When a quadcopter's front arm is folded for transport, something on the frame's side rail must catch its tube and keep it there. We need 6,000 a year.

Datum: the rail's flat outer face, at mid-height.

- Rail: four M4 threads, 21.5 mm to each side and 15 mm above and below the datum. A ledge 3 mm deep starts 21 mm below it.
- Tube: 50 mm across. Folded, its centre lies 114 mm out and 77 mm down. It slopes 14.5° along the rail, and arrives moving inward and 13° upward.
- Grip: two rubber bumpers, 14 mm across and 8 high, are glued in, facing each other. The tube is pushed past them and must stay against 100 N outward.
- Outdoors, with fertiliser and hosing.

A bracket that reaches 142 mm from the rail and sees 100 N needs depth more than strength. I mould it in PA6-GF30, which stands fertiliser and washing.

The section is a 2.5 mm web in the middle of a 30 mm wide rim, with one rib running out from the rim just below the foot. The mould parts in the web, and everything tapers by 0.6° to both sides, except the foot's flat back and its screw holes. These run across the draw, so a slide behind the foot forms them.

The jaw opens outward and 13° down, along the tube's path. Its radius is 31 mm against the tube's 25: over 30 mm of width the sloping tube wanders by about 4 mm each way. The same 62 mm opening leaves 46 mm between the bumpers. The 50 mm tube crosses them at its slope, where it measures 50 / cos 14.5° = 51.6 mm, so it squeezes each by 2.8 mm as it snaps in.

The foot is 4 mm thick and about 56 mm long, with four 4.5 mm holes. Its lower edge stops just above the rail's ledge.

CAD program (build123d, mm):

```python
"""Lower arm rest."""

import functools
import math
from build123d import *

SUB = Mode.SUBTRACT
SIDES = (-1, 1)
CLEAR = {3: 3.4, 4: 4.5, 5: 5.5, 6: 6.6, 8: 9}  # clearance holes, ISO 273


def tan(degrees):
    return math.tan(math.radians(degrees))


def four(x, y):
    return [(a * x, b * y) for a in SIDES for b in SIDES]


def outline(points):
    """A flat face through points (x, y) or (x, y, corner radius)."""
    face = Face(Wire.make_polygon([(p[0], p[1], 0) for p in points]))
    for x, y, radius in (p for p in points if len(p) == 3 and p[2]):
        face = face.fillet_2d(radius, [face.vertices().sort_by_distance((x, y, 0))[0]])
    return face if face.normal_at().Z > 0 else -face


def drafted(points, start, end, draft=1, plane=Plane.XY):
    """An outline that narrows by its draft as it is drawn from start to end."""
    clockwise = sum(a[0] * b[1] - b[0] * a[1] for a, b in zip(points, points[1:] + points[:1])) < 0
    faces = [plane.offset(at) * outline(inset(points[::-1] if clockwise else points, abs(at - start) * tan(draft))) for at in (start, end)]
    return Solid.make_loft([face.outer_wire() for face in faces], ruled=True)


def oblong(x0, x1, y0, y1, radius=0):
    return [(x0, y0, radius), (x1, y0, radius), (x1, y1, radius), (x0, y1, radius)]


def rod(d, at, way, length):
    return Solid.make_cylinder(d / 2, length, Plane(at, z_dir=way))


def inset(points, by):
    """The same outline, anticlockwise, with every side moved inward."""
    moved = []
    for before, here, after in zip(points[-1:] + points, points, points[1:] + points[:1]):
        a, b = Vector(here[0] - before[0], here[1] - before[1]).normalized(), Vector(after[0] - here[0], after[1] - here[1]).normalized()
        step = (Vector(-a.Y, a.X) + Vector(-b.Y, b.X)) * (by / (1 + a.dot(b)))
        moved.append((here[0] + step.X, here[1] + step.Y, *(max(r - by * math.copysign(1, a.cross(b).Z), 1) if r else 0 for r in here[2:])))
    return moved


ALONG_X = Plane.YZ  # outlines in (y, z), drawn along x
REST_SCREWS = four(21.5, 15)
REST_T, REST_BASE, REST_JAW, REST_RIM, REST_DRAFT = 30, 4, 31, 2.5, 0.6
RESTS = {"lower": ([(1, 15), (1, -20), (6, -20), (79, -112, 10), (130, -120, 2), (142, -42, 2), (6, 15)], (116.2, -77.8), -13, [(10, -32), (110, -30)]),
         "upper": ([(1, 15), (1, -20), (6, -20), (106, 24, 10), (138, 31, 2), (137, 112.5, 2), (106, 109, 10), (78, 100, 10), (6, 15)], (119.1, 69), 13, [(10, 26), (110, 22)])}


def rest_jaw(kind, grow=0):
    _, middle, angle, _ = RESTS[kind]
    with BuildSketch(mode=Mode.PRIVATE) as jaw:
        with Locations(Pos(*middle) * Rot(0, 0, angle)):
            SlotCenterPoint((50, 0), (0, 0), 2 * (REST_JAW + grow))
    return jaw.face()


@functools.cache
def arm_rest(kind):
    """A web inside a rim, which tapers from the parting at x = 0."""
    shape, _, _, rib = RESTS[kind]
    with BuildPart() as rest:
        with BuildSketch(ALONG_X):
            add(outline(shape))
            add(rest_jaw(kind), mode=SUB)
        extrude(amount=REST_T / 2, taper=REST_DRAFT)
        add(drafted(oblong(-2, REST_BASE + REST_SCREWS[-1][0] * tan(REST_DRAFT), -20.5, 22), 0, 28, REST_DRAFT, ALONG_X))
        split(bisect_by=Plane.XZ, keep=Keep.BOTTOM)
        with BuildSketch(ALONG_X.offset(REST_T / 2)):
            add(outline(inset([p[:2] for p in shape], REST_RIM)))
            add([rest_jaw(kind, REST_RIM), outline(oblong(0, REST_BASE + 0.4, -30, 30)), outline([*rib, *((y, z + 2.5) for y, z in rib[::-1])])], mode=SUB)
            offset(amount=-1.2)
            offset(amount=1.2)
        extrude(amount=(REST_RIM - REST_T) / 2, taper=REST_DRAFT, mode=SUB)
        fillet([edge for edge in rest.edges() if all(abs(v.X - REST_RIM / 2) < 0.01 for v in edge.vertices())], 0.9)
        mirror(about=ALONG_X)
        add([rod(CLEAR[4], (x, 0, z), (0, 1, 0), REST_BASE + 1) for x, z in REST_SCREWS], mode=SUB)
    return rest.part


result = arm_rest('lower')
```
